Design the left transition between a drone's fuselage and its removable wing: 300 a year, one per aircraft, outdoors in sun.

Datum: the root's trailing edge in the joint plane; x outboard, y aft, z up, in mm. The wing ends in a 12 % section of 303 chord. The fuselage's curved side lies about 30 inboard; your part is fixed to it.

The fuselage's 26.4 tube, at y −208, z 8, is bonded into it and ends 1 inboard of the joint plane; a 25 tube that joins the wings slides inside. The wing's 12 pin passes through at y −88, z 7. Other parts carry their flight loads.

A power socket sits at y −126, z 8: flange 53 × 12.5, its back 4 inboard of the joint plane, body 41.3 × 10.7, screws 47 apart along y. It must float 0.4 each way.

The wing's end is moulded too. The stub of its sprue, at y −181, z 4, needs a 10 hole in your part; a 10 hole in the wing's end, at y −165, z 5, has room for yours.

A latch on the wing hooks a keeper plate, 17 × 12, on a floor at z 19. Its screws are at x −13, y −172 and −162, driven from above. The latch pulls the wing against your part with 52 N.

It is a thin shell with several exact seats, repeated 300 times a year, which justifies an injection mould. ASA stands the sun and bonds to the fuselage.

The outside leaves the wing along the span and curves out onto the fuselage, thinning to 0.6 mm at its edge. It runs out about 37 mm behind the trailing edge, so the flow has no sharp corner there. The wall is 1.2 mm.

The latch must seat the wing on defined faces. Two round lands, 31.4 mm about the tube and 16 mm about the pin, therefore stand 0.3 mm proud of the end. A 7 mm pad for the sprue is as high, but it faces the 10 mm hole in the wing's end and so never bears. Collars 7 mm deep hold the tube and guide the pin, each with a lead-in at its mouth.

The socket's seat leaves room for its float. The keeper lies in a pocket 22 mm wide that is open above, with ribs under its screws.

Bores and seats are cored from the wing's side with draft. Only the keeper's pocket crosses that direction, and it takes one slide.

The model, in build123d:

```python
"""Left wing fairing. Blends the wing into the fuselage all round, and runs out in a fillet behind the trailing edge; a piece of its own.

x counts from the aircraft's middle, so the joint plane lies at x 132; y and z are the brief's.
"""

import math
from bisect import bisect
from functools import cache
from itertools import accumulate
from typing import NamedTuple
from build123d import *

BOND = 0.1  # glue line
FAR = 400  # a cut that goes right through
MOULD_WALL, MOULD_FILLET, SCREW_BOSS, SCREW_GRIP = 1.2, 0.6, 4.2, 6  # wing fairings and root ribs are moulded ASA
SEAM = 0.3  # the narrow end of a lead-in's cone is so much smaller in radius than the bore
PILOT = 1.7
NOSE_Z, HULL_TILT, HULL_LENGTH = 180, 3, 1166
HULL_ROWS = (  # y, half width, top, bottom, fullness above, fullness below
    (0, 4, 3, 4, 2, 2),
    (1, 11, 8, 11, 2, 2),
    (4, 21, 15, 21, 2, 2.1),
    (13, 37, 25, 36, 2, 2.2),
    (30, 55, 38, 49, 2, 2.4),
    (60, 72, 50, 58, 2.1, 2.8),
    (115, 85, 62, 66, 2.1, 3.3),
    (200, 93, 75, 76, 2.1, 3.8),
    (300, 97, 86, 82, 2.1, 4),
    (380, 100, 99, 86, 2.1, 4),
    (450, 102, 113, 89, 2.1, 4),
    (520, 104, 114, 92, 2.1, 4),
    (640, 99, 99, 95, 2.1, 4),
    (730, 83, 82, 88, 2.1, 3.8),
    (820, 61, 66, 72, 2.1, 3.4),
    (920, 42, 54, 53, 2.1, 3),
    (1020, 36, 45, 43, 2.1, 2.5),
    (1100, 35, 39, 37, 2, 2.2),
    (HULL_LENGTH + 10, 34, 33, 33, 2, 2),
)
LEAN = 2  # draft of the shells at their parting
PANEL_SKIN = 0.7
CLOTH = 0.1  # carbon cloth that lines the wing's skins, within their thickness
CHORD_POINTS = (0, 0.0125, 0.05, 0.1, 0.2, 0.3, 0.45, 0.6, 0.8, 1)
CLARK_Y = ((0, 1.9, 4.3, 6.1, 8.2, 8.9, 8.7, 7.4, 4.3, 0), (0, 1.5, 2.5, 2.9, 2.9, 2.6, 2.05, 1.49, 0.74, 0))  # percent of the chord, above and below
WING_ROOT, WING_Y, WING_Z, WING_INCIDENCE = 132, 624, 178, 2.1
WING_STATIONS = ((WING_ROOT, -302, 0), (1075, -226, 0), (1105, -218, 0))  # x, leading edge, trailing edge
WING_TIP = ((1125, -212, 0, 1), (1150, -199, 0, 4), (1175, -180, 0, 10), (1200, -155, 0, 18), (1222, -126, 0, 28), (1240, -96, 0, 37), (1254, -65, 0, 45), (1265, -29, 0, 52))  # and the rise
TAIL_X, TAIL_Y, TAIL_Z, TAIL_DIHEDRAL = 46, 1135, 284, 34
HULL = Location((0, 0, NOSE_Z), (HULL_TILT, 0, 0))
WING = Location((0, WING_Y, WING_Z), (-WING_INCIDENCE, 0, 0))
TAIL = Location((TAIL_X, TAIL_Y, TAIL_Z), (0, -TAIL_DIHEDRAL, 0))
UP, DOWN = (Align.CENTER, Align.CENTER, Align.MIN), (Align.CENTER, Align.CENTER, Align.MAX)
OUTBOARD = Rot(0, 90, 0)


class Panel(NamedTuple):
    """A wing or a tail panel, with its control surface and the servo that moves it."""

    foil: tuple
    stations: tuple
    tip: tuple
    flap_start: float
    flap_chord: float
    hinge_z: float
    travel: float
    link_x: float
    servo_y: float
    rod: float
    cove_flange: float
    nose_tape: float  # the share of the chord that the tape behind the leading edge covers
    root_plate: tuple  # y from and to
    lining: float  # how much of the skin's thickness is cloth and its glue line
    hollow: float  # the share of the chord up to which its fairing is hollow


WING_PANEL = Panel(CLARK_Y, WING_STATIONS, WING_TIP, 660, 59, 5, 20, 897, -126, 50, 6, 0.04, (-139, -69), CLOTH + BOND, 0.965)
ROOT_GAP, FAIRING_EDGE, SADDLE_EDGE = 0.3, 0.6, 0.9  # a fairing's end stands back from its lands; the thickness of the edges that lie on the fuselage
WING_FOOT = (  # where a fairing runs out on the fuselage: share of the chord; y, and the angle from the left seam upward, above the panel and below it
    (0, 298, -4, 298, -4),
    (0.03, 312, 8, 315, -17),
    (0.15, 360, 14, 366, -22),
    (0.35, 430, 13.5, 432, -24),
    (0.6, 515, 7, 512, -26.5),
    (0.85, 604, -5.5, 600, -27),
    (1, 660, -21, 660, -21.8),
)
TAIL_FOOT = (  # over 90, it runs on level past the crown, into its twin
    (0, 916, 64, 916, 64),
    (0.03, 921, 88, 929, 43),
    (0.15, 958, 96, 966, 27),
    (0.35, 1008, 94, 1010, 21),
    (0.6, 1066, 94, 1066, 23),
    (0.8, 1114, 94, 1108, 31),
    (0.92, 1141, 78, 1136, 41),
    (1, 1157, 54, 1157, 51),
)
LATCH_X = 143
LATCH_Y = -167
LATCH_Z = 19
LATCH_POCKET = 22
LATCH_REACH = 17
DRAFT = 1
KEEPER_POCKET = 32
SCREW_RIB = (4.2, 5)
FAIRING_COLLAR = 7
GATES, GATE_PAD, GATE_RELIEF = ((-165, 5), (-181, 4)), 7, 10  # y and z of the sprues of fairing and root rib; each faces a hole in the other piece
JOINER_AT = (-208, 8)
SLEEVE_D = 26.4
REAR_PIN_AT = (-88, 7)
REAR_PIN_D = 12
ROOT_PLUG_AT = (-126, 8)


class Connector(NamedTuple):
    """Width and length of flange, rear body and mating shell; pitch and diameter of the screw holes; the flange's thickness, and its seat's depth behind the joint."""

    flange: tuple
    body: tuple
    shell: tuple
    screws: float
    hole: float
    plate: float
    seat: float


POWER_CONNECTOR = Connector((12.5, 53), (10.7, 41.3), (9.2, 39.8), 47, 3.1, 1, 4)  # D-sub 9W4, shell size B of IEC 60807-3
FLOAT = 0.4


def between(rows, at):
    """The row at a station, straight between its neighbours."""
    k = min(max(bisect([row[0] for row in rows], at), 1), len(rows) - 1)
    share = (at - rows[k - 1][0]) / (rows[k][0] - rows[k - 1][0])
    return tuple(a + (b - a) * share for a, b in zip(rows[k - 1], rows[k]))


@cache
def faired(rows, parts):
    """Rows on curves that pass through the given ones without overshoot; each step is cut into parts."""
    steps = [math.hypot(b[0] - a[0], max(abs(v - u) for u, v in zip(a[1:4], b[1:4]))) for a, b in zip(rows, rows[1:])]
    rates = [[(v - u) / h for u, v in zip(a, b)] for a, b, h in zip(rows, rows[1:], steps)]
    slopes = [rates[0], *([2 * p * q / (p + q) if p * q > 0 else 0 for p, q in zip(a, b)] for a, b in zip(rates, rates[1:])), rates[-1]]
    out = []
    for k, h in enumerate(steps):
        for t in (i / parts for i in range(parts)):
            ends = zip(rows[k], rows[k + 1], slopes[k], slopes[k + 1])
            out.append(tuple((1 + 2 * t) * (1 - t) ** 2 * a + t * (1 - t) ** 2 * h * p + t * t * (3 - 2 * t) * b + t * t * (t - 1) * h * q for a, b, p, q in ends))
    return (*out, rows[-1])


@cache
def sunk(rows, depth, parts=24):
    """The faired rows of the surface that lies depth under the outer one."""
    fine, out = faired(rows, 24), []
    for k in range(0, len(fine), 24 // parts):
        row, a, b = fine[k], fine[max(k - 1, 0)], fine[min(k + 1, len(fine) - 1)]
        slopes = [(b[i] - a[i]) / (b[0] - a[0]) for i in (1, 2, 3)]
        shift = depth * math.sin(math.atan(sum(slopes) / 3)) if k < len(fine) - 1 else -depth
        out.append((row[0] + shift, *(size + s * shift - depth * math.hypot(1, s) for size, s in zip(row[1:4], slopes)), *row[4:]))
    return tuple(out)


def arch_point(row, side, turn):
    """x and z on the upper (side 1) or lower (-1) half of a section, at a turn from 0 to pi."""
    half, high, power = row[1], row[2 if side > 0 else 3], row[4 if side > 0 else 5]
    rise = abs(math.sin(turn)) ** (2 / power) if 1e-9 < turn < math.pi - 1e-9 else 0
    across = math.copysign(abs(math.cos(turn)) ** (2 / power), math.cos(turn))
    return (half - math.tan(math.radians(LEAN)) * high * rise) * across, side * high * rise


def arch(row, side, spans=16):
    """That half of a section as one curve, from +x to -x."""
    fine = [Vector(x, row[0], z) for x, z in (arch_point(row, side, math.pi * (1 - math.cos(k * math.pi / 400)) / 2) for k in range(401))]
    run = [0, *accumulate((b - a).length for a, b in zip(fine, fine[1:]))]
    spots = [(bisect(run, s := run[-1] * k / spans) - 1, s) for k in range(1, spans)]
    points = [fine[0], *(fine[i] + (fine[i + 1] - fine[i]) * ((s - run[i]) / (run[i + 1] - run[i])) for i, s in spots), fine[-1]]
    ways = [Vector(-math.tan(math.radians(LEAN)), 0, way * side).normalized() * (run[-1] / spans) for way in (1, -1)]
    return Edge.make_spline(points, ways, parameters=list(range(spans + 1)), scale=False)


@cache
def whole_body(rows, depth=0):
    """Both halves as one solid."""
    return Solid.make_loft([Wire([arch(row, 1), arch(row, -1)]) for row in sunk(rows, depth, 4)])


@cache
def unit_flank(foil, side):
    """One side of an aerofoil of chord 1 in the XY plane; the parameter is the root of the distance from its nose."""
    points = [(u, side * h / 100) for u, h in zip(CHORD_POINTS, foil[side < 0])]
    rows = [(-x**0.5, x, -y) for x, y in points[:0:-1]] + [(x**0.5, x, y) for x, y in points]
    return Edge.make_spline([row[1:] for row in rows], parameters=[row[0] for row in rows])


def flank_point(foil, station, side, share, grow=0):
    """The point at a share of the chord on the section's upper or lower side, moved out by grow."""
    x, front, back, rise = (*station, 0)[:4]
    curve = unit_flank(foil, side).geom_adaptor()
    point, way = curve.Value(share**0.5), curve.DN(share**0.5, 1)
    out = Vector(0, -side * way.Y(), side * way.X()).normalized() if share < 1 else Vector(0, 0, side)
    return Vector(x, front + point.X() * (back - front), rise + point.Y() * (back - front)) + out * grow


def post(places, diameter, low, high, mode=Mode.ADD):
    """A cylinder from low to high on the z axis of each place."""
    with Locations(*(place * Pos(0, 0, low) for place in places)):
        Cylinder(diameter / 2, high - low, align=UP, mode=mode)


def drafted(place, size, low, high, radius=0, lean=DRAFT, mode=Mode.ADD):
    """A moulded boss or pocket that narrows from one height on the z axis of a place to another."""
    with BuildSketch(Plane(place * Pos(0, 0, low))) as plan:
        if size[0] == size[1] == 2 * radius:
            Circle(radius)
        else:
            RectangleRounded(*size, radius)
    extrude(plan.sketch, amount=abs(high - low), dir=Plane(place).z_dir * (high - low), taper=lean, mode=mode)


def slab(x, y, z):
    """A box between two values on each axis."""
    return Solid.make_box(x[1] - x[0], y[1] - y[0], z[1] - z[0], Plane((x[0], y[0], z[0])))


def connector_screws(kind, joint):
    """Where a plug's screws bear; the joint's z points to the mating half."""
    return [joint * Pos(0, way * kind.screws / 2, kind.plate - kind.seat) for way in (-1, 1)]


def drafted_post(place, diameter, low, high, mode=Mode.ADD):
    """A moulded boss, or the pin that cores a hole."""
    drafted(place, (diameter, diameter), low, high, diameter / 2, mode=mode)


def moulded_boss(kind, joint, play):
    """The box round a plug's seat, and the bosses of its screws."""
    drafted(joint, tuple(size + 2 * (play + MOULD_FILLET / 2 + MOULD_WALL) for size in kind.flange), 0, -kind.seat - MOULD_WALL, 1 + MOULD_WALL)
    for place in connector_screws(kind, joint):
        drafted_post(place, SCREW_BOSS, -1, -SCREW_GRIP)


def moulded_seat(kind, joint, play):
    """The steel that cores a plug's seat and the holes of its screws; it shuts flat on the other half."""
    with BuildPart() as steel:
        drafted(joint, tuple(size + 2 * (play + BOND) + MOULD_FILLET for size in kind.flange), 1, -kind.seat, 1 + MOULD_FILLET)
        fillet(steel.faces().sort_by(Axis(joint))[0].edges(), MOULD_FILLET)
        drafted(joint, tuple(size + 2 * (play + BOND) for size in kind.body), 1, -kind.seat - MOULD_WALL, 1.5)
        post(connector_screws(kind, joint), PILOT, -SCREW_GRIP, 0)
    return steel.part


def on_web(bosses, x, way):
    """Bosses that stand outboard (way 1) or inboard on a web at x, each with a fillet round its foot."""
    with BuildPart() as web:
        add([slab(sorted((x, x - way * FAR / 10)), (-FAR, FAR), (-FAR, FAR)), bosses])
        fillet([edge for foot in web.faces().sort_by(SortBy.AREA)[-2:].sort_by(Axis.X)[way > 0].inner_wires() for edge in foot.edges()], MOULD_FILLET)
    return web.part.split(Plane.YZ.offset(x - way * BOND), Keep.TOP if way > 0 else Keep.BOTTOM)


WING_IN_HULL, TAIL_IN_HULL = HULL.inverse() * WING, HULL.inverse() * TAIL
JOINER = Pos(0, *JOINER_AT) * OUTBOARD
REAR_PIN = Pos(0, *REAR_PIN_AT) * OUTBOARD
FAIRING_GATE, RIB_GATE = (Pos(0, y, z) * OUTBOARD for y, z in GATES)
ROOT_JOINT = Pos(WING_ROOT, *ROOT_PLUG_AT) * OUTBOARD
LATCH = Pos(LATCH_X, LATCH_Y, LATCH_Z) * Rot(0, 0, 90)  # its y points inboard
KEEPER_SCREWS = [LATCH * Pos(x, LATCH_REACH + 7) for x in (-5, 5)]


def latch_tub(start, end, screws):
    """The walls and the floor round a latch's pocket, from one x to another, with a rib under each row of screws."""
    floor = Pos(0, LATCH_Y, LATCH_Z) * OUTBOARD
    drafted(floor * Pos(MOULD_WALL + 0.5 - 15, 0), (30, LATCH_POCKET + 2 * MOULD_WALL + 0.5), start, end, 2, DRAFT / 2)
    for y in screws:
        drafted(floor * Pos(SCREW_RIB[0] / 2 + 0.4, y), SCREW_RIB, start, end, 1, DRAFT / 2)


def latch_pocket(start, end, radius, screws):
    """The steel that cores a latch's pocket from above, between two x, and the holes of its screws."""
    rise = 2 * LATCH_POCKET
    flare = 2 * rise * math.tan(math.radians(DRAFT))
    with BuildPart() as slide:
        drafted(Pos((start + end) / 2, LATCH_Y, LATCH_Z), (end - start + flare, LATCH_POCKET + flare), rise, 0, radius + flare / 2)
        fillet(slide.edges().group_by(Axis.Z)[0], MOULD_FILLET)
        post(screws, PILOT, -SCREW_GRIP, 0)
    return slide.part


def hull_spot(y, angle, lift):
    """The point that stands a lift off the fuselage's skin, at an angle from the left seam upward."""
    row, low, high = between(sunk(HULL_ROWS, -lift), y), 0, math.pi / 2
    if angle >= 90:
        return Vector(row[2] * math.radians(90 - angle), y, row[2])
    for _ in range(30):
        turn = (low + high) / 2
        x, z = arch_point(row, 1 if angle > 0 else -1, turn)
        low, high = (turn, high) if math.degrees(math.atan2(abs(z), x)) < abs(angle) else (low, turn)
    return Vector(x, y, z)


@cache
def foot_line(foot):
    """A fairing's foot as a curve of y and angle; its parameter is the root of the share of the chord, negative below the panel."""
    rows = [(-share**0.5, y, angle) for share, _, _, y, angle in foot[:0:-1]] + [(share**0.5, y, angle) for share, y, angle, *_ in foot]
    return Edge.make_spline([row[1:] for row in rows], parameters=[row[0] for row in rows]).geom_adaptor()


@cache
def fillet_corners(panel, run):
    """Three points that set a fairing's section: it leaves the panel's root along the span, and runs out along the fuselage's skin."""
    frame, foot, edge = (WING_IN_HULL, WING_FOOT, FAIRING_EDGE) if panel is WING_PANEL else (TAIL_IN_HULL, TAIL_FOOT, SADDLE_EDGE)
    (x, front, back), (y, angle, _) = panel.stations[0], foot_line(foot).Value(run).Coord()
    root, outside = (flank_point(panel.foil, (x - ROOT_GAP, front, back), 1 if run > 0 else -1, min(run**2, 0.9999), PANEL_SKIN + grow) for grow in (0, 1))
    spot = lambda dy, turn: (frame.inverse() * Pos(hull_spot(y + dy, angle + turn, BOND + edge))).position
    normal, spread = (spot(2, 0) - spot(-2, 0)).cross(spot(0, 4) - spot(0, -4)), spot(0, 0) - root
    way = Vector(-1, 0, 0) + (outside - root + Vector(0, spread.Y, spread.Z).normalized()) * math.tan(math.radians(DRAFT))
    return root, root + way * (spread.dot(normal) / way.dot(normal)), spot(0, 0)


def fillet_point(panel, run, share, depth):
    """On that section at a share of its way to the foot, or a depth under it."""
    on = lambda at: sum((point * weight for point, weight in zip(fillet_corners(panel, at), ((1 - share) ** 2, 2 * share * (1 - share), share**2))), Vector())
    if not depth:
        return on(run)
    root, corner, foot = fillet_corners(panel, run)
    outward = (on(run + 0.004) - on(run - 0.004)).cross((corner - root) * (1 - share) + (foot - corner) * share).normalized()
    return on(run) - outward * depth


def blend(panel, wall=0):
    """The fillet from a panel's root to the fuselage, or the hollow behind its wall; a skirt runs on into the fuselage."""
    root_x, (reach, spans) = panel.stations[0][0] - ROOT_GAP - wall, (panel.hollow**0.5, 36) if wall else (1, 72)
    rings = [[fillet_point(panel, reach * (2 * k / spans - 1), share / 8, wall) for k in range(spans + 1)] for share in range(9)]
    rings[0] = [Vector(root_x, point.Y, point.Z) for point in rings[0]]
    skirt_x, middle = min(point.X for point in rings[-1]) - 4, sum(rings[-1], Vector()) / (spans + 1)
    lean = lambda point: Vector(0, point.Y - middle.Y, 8 * (point.Z - middle.Z)).normalized() * (point.X - skirt_x) * math.tan(math.radians(3 * DRAFT))
    rings.append([Vector(skirt_x, point.Y, point.Z) + lean(point) for point in rings[-1]])
    wires = [Wire([Edge.make_spline(ring, parameters=list(range(spans + 1))), Edge.make_line(ring[-1], ring[0])]) for ring in rings]
    return Solid(Shell([Face(wires[0]), *Shell.make_loft(wires[:-1]).faces(), *Shell.make_loft(wires[-2:], ruled=True).faces(), Face(wires[-1])]))


def hull_by_wing():
    """The fuselage and a glue line round it, in the wing's frame."""
    return WING_IN_HULL.inverse() * whole_body(HULL_ROWS, -BOND)


def fairing_blank():
    """The latch draws the wing against the lands round the two tubes; a pad between them takes the sprue."""
    with BuildPart() as blank:
        add(blend(WING_PANEL))
        for place, diameter in ((JOINER, SLEEVE_D + 5), (FAIRING_GATE, GATE_PAD), (REAR_PIN, REAR_PIN_D + 4)):
            post([place], diameter, WING_ROOT - 1, WING_ROOT)
    return blank.part


def fairing_hollow():
    """Less the collars of the two tubes, the box of the socket and the tub of the latch's keeper."""
    with BuildPart() as bosses:
        for tube, diameter in ((JOINER, SLEEVE_D), (REAR_PIN, REAR_PIN_D)):
            drafted_post(tube, diameter + 3.2, WING_ROOT, WING_ROOT - FAIRING_COLLAR)
        drafted(JOINER * Pos(SLEEVE_D / 2, 0), (REAR_PIN_D, SLEEVE_D / 2), WING_ROOT, WING_ROOT - FAIRING_COLLAR, 1)
        moulded_boss(POWER_CONNECTOR, ROOT_JOINT, FLOAT + BOND)
        latch_tub(WING_ROOT, LATCH_X - KEEPER_POCKET - MOULD_WALL - 0.2, [place.position.Y - LATCH_Y for place in KEEPER_SCREWS])
    with BuildPart() as hollow:
        add(blend(WING_PANEL, MOULD_WALL))
        fillet(hollow.edges().group_by(Axis.X)[-1], MOULD_FILLET)
        add(on_web(bosses.part, WING_ROOT - ROOT_GAP - MOULD_WALL, -1), mode=Mode.SUBTRACT)
    return hollow.part


def fairing_holes():
    """What is cored from the wing's side."""
    with BuildPart() as holes:
        for tube, diameter in ((JOINER, SLEEVE_D + 0.3), (REAR_PIN, REAR_PIN_D + 0.45)):
            drafted(tube, (diameter, diameter), WING_ROOT + 1, WING_ROOT - FAIRING_COLLAR, diameter / 2, DRAFT / 2)
            with Locations(tube * Pos(0, 0, WING_ROOT)):  # a lead-in
                Cone(diameter / 2 - SEAM, diameter / 2 + 1 - SEAM, 1, align=DOWN)
        drafted_post(RIB_GATE, GATE_RELIEF, WING_ROOT + 1, WING_ROOT - ROOT_GAP - MOULD_WALL)
        add(moulded_seat(POWER_CONNECTOR, ROOT_JOINT, FLOAT + BOND))
    return holes.part


def keeper_pocket():
    return latch_pocket(LATCH_X - KEEPER_POCKET, LATCH_X, 1, KEEPER_SCREWS)


with BuildPart() as fairing:
    add(fairing_blank())
    for room in (fairing_hollow(), hull_by_wing(), fairing_holes(), keeper_pocket()):
        add(room, mode=Mode.SUBTRACT)

result = fairing.part
```
